Give the forklift robot a face. It hangs at the top of the mast, looks forward and carries two bought stick-on eyes, 12 mm across with flat backs.

Take the centre of the head plate's front tab as the datum. The tab is 17.5 mm wide and 3 mm thick, and points forward. Its neck begins 3 mm out from the shoulder. A stretched rubber ring sits in that neck and presses on whatever is behind it, over an area 18.1 mm wide and 6.6 mm high.

At the top of its travel the fork's carriage comes up to 6.5 mm below the datum, directly under the face. There is no load beyond handling and knocks in indoor play. We need 50,000 a year.

The tab's neck starts 3 mm out, so a 3 mm sheet is held with no gap. Laser-cut plywood, painted black, does that and takes the eyes' adhesive.

A slot of 17.8 x 3.3 mm slips over the tab, and its width keeps the face from turning. The chin is the tight spot. It ends 6 mm below the tab's centre, 0.5 mm above the carriage at full height, and still gives the ring wood to press on.

With no room below, the face grows upward and sideways. The eyes sit 15.8 mm up and 29.3 mm to each side, on round ears of 7 mm radius that leave a 1 mm border round each eye. Between the ears the brow stays at 14 mm, so the ears stand out as a shape. The jaw and inner ear corners have 4 mm radii.

CAD program (CadQuery, mm):

```python
"""Face plate."""

from math import cos, radians, sin, sqrt
import cadquery as cq

PLY, SLOT_PLAY = 3, 0.3
TAB = 17.5
EYE_X = 29.3
EYE_UP = 15.8
EAR_R = 7
CHIN = 6


def polar(r, angle):
    return r * cos(radians(angle)), r * sin(radians(angle))


chin, brow, jaw = -CHIN, 14, 26
cheek = (EYE_X + polar(EAR_R, -27)[0], EYE_UP + polar(EAR_R, -27)[1])
# where the ear's circle meets the brow
notch = EYE_X - sqrt(EAR_R**2 - (EYE_UP - brow) ** 2)

plate = (
    cq.Workplane("XY")
    .moveTo(-jaw, chin)
    .lineTo(jaw, chin)
    .lineTo(*cheek)
    .threePointArc((EYE_X, EYE_UP + EAR_R), (notch, brow))
    .lineTo(-notch, brow)
    .threePointArc((-EYE_X, EYE_UP + EAR_R), (-cheek[0], cheek[1]))
    .close()
    .extrude(PLY)
)

# jaw corners and the inner corners between brow and ears
plate = plate.edges("|Z").filter(lambda e: abs(e.Center().x) < EYE_X).fillet(4)

slot = cq.Workplane("XY").rect(TAB + SLOT_PLAY, PLY + SLOT_PLAY).extrude(PLY)

result = plate.cut(slot)
```
